Background: a spring-thrown toggle closes a breaker. Two of these links, one on each side, form its upper half. Positions are from the link's pivot, X along the link toward the knee.

Requirements:
- The pivot is a stud with a 2.8 mm end, riveted into the link. The rivet must be flush, as the handle's plate passes 0.2 mm away. Under the stud's shoulder, a cone 0.4 mm high fills a countersink on that side. Left and right links carry it on opposite faces, and should be one part.
- The knee pin, 3 mm, is fixed in the link at X 21.
- When the breaker is closed, the link must come to rest on a fixed 3 mm pin centred at (17.6, 8.9).
- If a contact has welded, the link must stop a 3 mm pin on the handle when that pin's centre reaches (0.1, 9.4). Someone forcing the handle can then press with 1,000 N on each link.
- The parts slide on grease, indoors.
- 80,000 a year.

Everything here happens in one plane, so the link is a flat blank of 1.5 mm S355, pierced and cut at one stroke, then countersunk, blackened and oiled. The outline does the work.

Its long upper edge lies 7.4 mm above the pivot line. That is the underside of the fixed pin, 8.9 less a radius of 1.5, so the link stops there without an extra part.

Near the pivot the edge rises into a wing, 9.1 mm high at its rounded crest. The handle's pin lands on the wing's slope, and the push passes only about 2.5 mm from the pivot. The stud takes it, instead of the link bending: 1,000 N / (2.8 x 1.5) = 238 MPa of bearing pressure.

The stud's hole is countersunk on both faces, so one link serves either side. The knee hole is 0.03 mm under the pin, for a press fit.

CAD program (build123d, mm):

```python
"""Upper link, drawn in the YZ plane from its pivot: the requirements' X is Y here, and their Y is Z. The handle's pin reaches its wing only after the main spring has passed dead centre: it starts a toggle that sticks, and on welded contacts it holds the handle 4.5 degrees short of off."""

import math
from build123d import *

def turned(point, angle, about=(0, 0)):
    """A point of a lever, given from its pivot, once the lever has turned by angle and its pivot lies at about."""
    c, s = math.cos(math.radians(angle)), math.sin(math.radians(angle))
    return (about[0] + c * point[0] - s * point[1], about[1] + s * point[0] + c * point[1])


def swung(point, angle, about):
    """Where a point gets to by turning about another."""
    return turned((point[0] - about[0], point[1] - about[1]), angle, about)


def heading(a, b):
    return math.degrees(math.atan2(b[1] - a[1], b[0] - a[0]))


def elbow(a, first, b, second):
    """Where two links from a and from b meet, on the right of the line from a to b."""
    span = math.dist(a, b)
    spread = math.degrees(math.acos((first**2 + span**2 - second**2) / (2 * first * span)))
    return turned((first, 0), heading(a, b) - spread, a)


PRESS = 0.03  # a punched or sintered hole is this much under the pin that is pressed into it
CROSSBAR_AT = (-8, 19)
OPENING = 28.6
LINK_PIN = (16.4, 4.4)
LINK_T = 1.5
LINK_W = 7.5
PIN_D = 3
STUD_TENON = 2.8
RIVET_SINK = 0.4
CRADLE_AT = (14, 38.2)
TOGGLE_AT = (1.8, 53.7)
UPPER_L = 21
LOWER_L = 11
TOGGLE_SWING = 34.2
WING = [(5, 9.2), (-0.6, 7.7)]  # the upper link's edge that faces the handle's pin, along and across the link from its pivot
OVERTRAVEL = 1.5
LINK_PIN_AT, TOGGLE_OFF = turned(LINK_PIN, OPENING, CROSSBAR_AT), swung(TOGGLE_AT, OVERTRAVEL, CRADLE_AT)
KNEE_AT = elbow(TOGGLE_OFF, UPPER_L, LINK_PIN_AT, LOWER_L)
UPPER_ANGLE = heading(TOGGLE_OFF, KNEE_AT)
STRAIGHT = UPPER_ANGLE - OVERTRAVEL + TOGGLE_SWING
TOGGLE_STOP = swung(CRADLE_AT, -STRAIGHT, TOGGLE_AT)[1] - TOGGLE_AT[1] - PIN_D / 2  # this edge of the upper link lands on the fixed pin


def discs(d, *places):
    with BuildSketch() as sketch:
        with Locations(*(places or [(0, 0)])):
            Circle(d / 2)
    return sketch.sketch


def outline(points, r=0):
    """A polygon with corners of radius r; a third number gives a corner a radius of its own."""
    if sum(a[0] * b[1] - a[1] * b[0] for a, b in zip(points, [*points[1:], points[0]])) < 0:
        points = points[::-1]
    with BuildSketch() as sketch:
        Polygon(*[p[:2] for p in points], align=None)
        for p in points:
            if radius := p[2] if len(p) > 2 else r:
                fillet(sketch.vertices().sort_by_distance((p[0], p[1], 0))[0], radius)
    return sketch.sketch


def across(sketch, width, x=0, mode=Mode.ADD):
    """Extrudes a side view, drawn as (Y, Z), over a width about x."""
    extrude(Plane.YZ.offset(x - width / 2) * sketch, width, dir=(1, 0, 0), mode=mode)


def rivet_seat(face, d):
    """A countersunk hole through the sheet under that face."""
    with Locations(face):
        CounterSinkHole(d / 2, d / 2 + RIVET_SINK, LINK_T, 90)


(crest, corner), half = WING, LINK_W / 2
with BuildPart() as link:
    edge = [(UPPER_L + half, -half, 3.5), (UPPER_L + half, TOGGLE_STOP, 5), (crest[0] + 4.5, TOGGLE_STOP, 4), (*crest, 2), (*corner, 1), (-half, 1, 2), (-half, -half, 3.5)]
    across(outline(edge) - discs(PIN_D - PRESS, (UPPER_L, 0)), LINK_T)
    for side in (-1, 1):
        rivet_seat(Plane((side * LINK_T / 2, 0, 0), z_dir=(side, 0, 0)), STUD_TENON)

result = link.part
```
